One earth conductor runs through the seven bays of a switchgear house and must carry a 25 kA earth fault for 2 s; 40 houses are built a year. Measured from the copper link at its left end, it is held on M12 threads at 65, 862, 1776, 2690, 3604 and 4518 mm, takes an arrester strap on one M10 bolt at 215 mm, and meets a second link at 5345 mm; both links are 50.8 mm wide, with two M10 bolts 36 mm apart on a 45° diagonal that rises to the right, seen from the front. Fifteen cable screens are earthed on M6 screws that can be reached only from the front, 170 mm before and 60 and 290 mm after each of the last five M12 points, and the bar is pushed in endwise through wall slots 12.35 mm wide and 56.8 mm high.

Narrow, tall slots call for a flat bar on edge with nothing standing out from it. Copper of 50.8 × 6.35 mm passes them with 3 mm to spare on each side.

In a fault it carries 25 000 / 323 = 77 A/mm² and warms by about 70 K in 2 s. Beside the largest holes 237 mm² are left. There it could warm by 150 K at most, over a few millimetres, and the copper on both sides draws heat away.

It is one length of 5396 mm, because every joint would be another contact that has to pass 25 kA. The ends lie flush with the outer edges of the two links.

The fifteen holes for the screens are tapped M6 in the bar itself. Its thickness gives six threads, and nobody has to hold a nut behind it. The holes for M12 are 13.5 mm and those for M10 are 11 mm, which takes up small errors over so long a row. Sawing, drilling and tapping are all it needs; the copper stays bare.

The model, in CadQuery:

```python
"""Earth bar. Stands on edge; its back is y = 0, its middle z = 0. The middle of the left link, from which the brief measures, is x = 275."""

import math
import cadquery as cq

BAR_W = 50.8
BAR_T = 6.35
SWITCH_BAY, BAY, METER_BAY, FEEDERS = 680, 914, 508, 5
BAY_LINES = [SWITCH_BAY + BAY * i for i in range(FEEDERS + 1)]
BAY_X = [x + BAY / 2 for x in BAY_LINES[:-1]]
LENGTH = BAY_LINES[-1] + METER_BAY
METER_X = LENGTH - METER_BAY / 2
EARTH_PAD_X = LENGTH - 138
PHASE_PITCH = 230
PHASE_X = [PHASE_PITCH * k for k in (-1, 0, 1)]
CAP_PITCH = 36
CAP_DIAGONAL = CAP_PITCH / 2 * math.sin(math.radians(45))
EARTH_LINK_X = (275, EARTH_PAD_X)  # where links lead down to the two outside pads
EARTH_X = (EARTH_LINK_X[0] - BAR_W / 2, EARTH_LINK_X[1] + BAR_W / 2)
BAY_MIDDLES = [SWITCH_BAY / 2, *BAY_X, METER_X]
EARTH_LUG_X = BAY_MIDDLES[:-1]  # in the metering bay the link carries the bar
SCREEN_EARTH_X = [x + u + 60 for x in BAY_X for u in PHASE_X]  # a bolt for the screen of each feeder cable
ARRESTER_X = 490


def earth_link_bolts(x):
    return [(x + s * CAP_DIAGONAL, s * CAP_DIAGONAL) for s in (-1, 1)]


bar = (
    cq.Workplane("XZ")
    .moveTo(sum(EARTH_X) / 2, 0)
    .rect(EARTH_X[1] - EARTH_X[0], BAR_W)
    .extrude(BAR_T)
    .pushPoints([(x, 0) for x in EARTH_LUG_X])
    .circle(13.5 / 2)
    .cutBlind(BAR_T)
    .pushPoints([(ARRESTER_X, 0), *(p for x in EARTH_LINK_X for p in earth_link_bolts(x))])
    .circle(11 / 2)
    .cutBlind(BAR_T)
    .pushPoints([(x, 0) for x in SCREEN_EARTH_X])
    .circle(6 / 2)
    .cutBlind(BAR_T)
)

result = bar
```
